We need a support for the upper half of a conveyor tube that climbs through a soil bin. Take the tube's axis as datum and work in the plane square to it. The tube is 60 mm in diameter and must slide through lengthwise when the conveyor is serviced. The bin's two side walls, 1.2 mm sheet of 5052 aluminium, stand 113 mm to either side of the axis; they are flat right up to their top edge, which lies about 43 mm below it where the support stands. The walls are anodised together with whatever is fixed to them for good.

Tube, screw and the motor at its upper end press down with about 20 N. The motor's torque is taken elsewhere. Dry abrasive soil heaps up beneath the tube and must be able to run past underneath. Two a year.

The load is small; what matters is spanning 226 mm without damming the soil. I make it a flat arch, laser-cut from 1.9 mm 5052 sheet. That is the walls' own alloy, so it can be welded to them and anodised with the bin. No bends are needed, because the sheet stands on edge to the load.

Each end is a straight edge 20 mm high, from 46 to 66 mm below the axis, so the weld lies wholly on the flat of the wall, just under its top edge. From there the lower edge rises to about 38 mm below the axis in the middle, which leaves the soil its way through. The upper edge climbs to 38 mm above it, so the sheet is deepest round the tube.

The hole is 60.3 mm: the tube is steadied but still slides. At least 7.8 mm of sheet remains round it; the narrowest place is above the tube.

CAD program (build123d, mm):

```python
"""Loader bridge. Stands square to the loader's tube and spans the bin; the soil passes under its arch."""

from build123d import *

T19 = 1.9
HEAD_SINK = 2.24  # ISO 10642 head, in screw diameters
BIN_HALF = 113
LOADER_TUBE = 60
DOWN = (0, 0, -1)
TOP = (Align.CENTER, Align.CENTER, Align.MAX)


def at(point, way, x_dir=None):
    """A place with its z along way."""
    return Plane(origin=point, z_dir=way, x_dir=x_dir).location


def outline(*corners, edge=fillet):
    """A face through corners (x, y); a third number rounds that corner."""
    points = [c[:2] for c in corners]
    if sum(a[0] * b[1] - a[1] * b[0] for a, b in zip(points, points[1:] + points[:1])) < 0:
        points.reverse()
    with BuildSketch() as face:
        Polygon(*points, align=None)
        for x, y, size in [c for c in corners if len(c) > 2 and c[2]]:
            edge(face.vertices().sort_by_distance((x, y, 0))[0], size)
    return face.sketch


def drill(points, d, z=0, depth=60, way=DOWN, sink=0, bore=None, lead=0):
    """Holes from points (x, y) at height z, or (x, y, z). sink: for countersunk screws of that size; bore: (diameter, depth) of a counterbore; lead: the mouth's chamfer."""
    with Locations(*[at((*p, z)[:3], -Vector(way)) for p in points]):
        Cylinder(d / 2, depth, align=TOP, mode=Mode.SUBTRACT)
        if sink:
            Cone(d / 2, HEAD_SINK * sink / 2, (HEAD_SINK * sink - d) / 2, align=TOP, mode=Mode.SUBTRACT)
        if bore:
            Cylinder(bore[0] / 2, bore[1], align=TOP, mode=Mode.SUBTRACT)
        if lead:
            mouth = (bore[0] if bore else d) / 2
            Cone(mouth, mouth + lead, lead, align=TOP, mode=Mode.SUBTRACT)


eye = LOADER_TUBE / 2 + 8
with BuildPart() as bridge:
    extrude(outline((-BIN_HALF, -66), (0, -eye, 20), (BIN_HALF, -66), (BIN_HALF, -46), (22, eye, 15), (-22, eye, 15), (-BIN_HALF, -46)), T19)
    drill([(0, 0)], LOADER_TUBE + 0.3, T19)

result = bridge.part
```
